A welding torch for robots needs a plate that closes the top of its housing and passes 350 A at 50% duty from the cable spigot into it. The housing's top is 40 mm wide, round in front (radius 20 mm) and square behind, with a 28 mm opening on the axis; the spigot's M14 shank passes through the plate into a plug sunk 0.5 mm in that opening, and its collar, 20 mm round with flats 14.1 mm across, clamps the plate down. An M8 sensor socket with 11 mm of thread stands 14.5 mm to the left of the axis and 13 mm behind it and needs at least 4 mm of thread in the housing, and the robot's bracket face lies 20 mm behind the axis; we build 600 a year.

The plate is both a clamp and a conductor, so I make it of C360 brass, milled from flat bar with both holes drilled from one side.

It is 6 mm thick. The spigot pulls on the middle while the housing supports the plate only outside the 28 mm opening, so a thin plate would dish and lose contact. The socket sets the upper limit: 11 - 6 leaves 5 mm of thread in the housing.

The outline follows the housing, round in front at 20.5 mm radius and square behind. The back edge is 19 mm from the axis, so it stays 1 mm off the bracket. The holes are 14.1 mm for the spigot and 8.2 mm for the socket. With two fastenings 19.5 mm apart the plate can't turn when the cable twists. The collar touches about 100 mm2, or 3.5 A/mm2 at full current.

The model, in FreeCAD:

```python
"""Top plate."""

import FreeCAD as App
import Part
from FreeCAD import Vector

SOCKET_AT = (-14.5, 13)
PLATE_R, PLATE_BACK, PLATE_T = 20.5, 19, 6
PLATE_HOLE, SOCKET_HOLE = 14.1, 8.2


def d_outline(r, back):
    """Round in front, square behind."""
    right, left = Vector(r, 0, 0), Vector(-r, 0, 0)
    back_right, back_left = Vector(r, back, 0), Vector(-r, back, 0)
    return Part.Wire(
        [
            Part.LineSegment(right, back_right).toShape(),
            Part.LineSegment(back_right, back_left).toShape(),
            Part.LineSegment(back_left, left).toShape(),
            Part.Arc(left, Vector(0, -r, 0), right).toShape(),
        ]
    )


plate = (
    Part.Face(d_outline(PLATE_R, PLATE_BACK))
    .extrude(Vector(0, 0, PLATE_T))
    .cut(Part.makeCylinder(PLATE_HOLE / 2, PLATE_T))
    .cut(Part.makeCylinder(SOCKET_HOLE / 2, PLATE_T, Vector(*SOCKET_AT, 0)))
)

result = plate
Part.show(result)
```
